A lithium pouch cell, 21.2 x 16.2 mm with its tab end taped, lies under the circuit board of a toy quadcopter that children will crash. The part must keep solder, pins and components from piercing or shorting the pouch: from the tape to the board there is 2.0 mm, pins stand 0.3 mm down into that space, and a foam pad of 8 x 9 mm, 2.5 mm thick, presses on the part from above and should be squeezed by about a third. It is fixed to the cell before the cell goes into its cage, 100,000 times a year.

Tape alone insulates but gives way under a pin, so the cell gets a stiff, insulating sheet. PET does both and comes as self-adhesive strip, so the shield is die cut and stuck on in one movement.

It is 0.3 mm thick, which leaves 1.7 mm for the foam pad and so squeezes it by 32 %. The pins end 1.4 mm above it, so they reach it only if the board or the cell moves in a crash.

The sheet covers the pouch's full outline, 21.2 x 16.2 mm, because parts may sit anywhere on the board above. It doesn't stand out past the cell, so it takes no room from the cage. The corners are rounded to 1.5 mm, which leaves no sharp tip at the pouch's own rounded edges.

The model, in CadQuery:

```python
"""Cell shield. Stiff sheet over the whole pouch: it keeps the board's parts, pins and solder off the cell in a crash."""

import cadquery as cq

CELL_L, CELL_W = 21.2, 16.2
SHIELD_T, SHIELD_CORNER = 0.3, 1.5

shield = (
    cq.Workplane("XY")
    .rect(CELL_L, CELL_W)
    .extrude(SHIELD_T)
    .edges("|Z")
    .fillet(SHIELD_CORNER)
)

result = shield
```
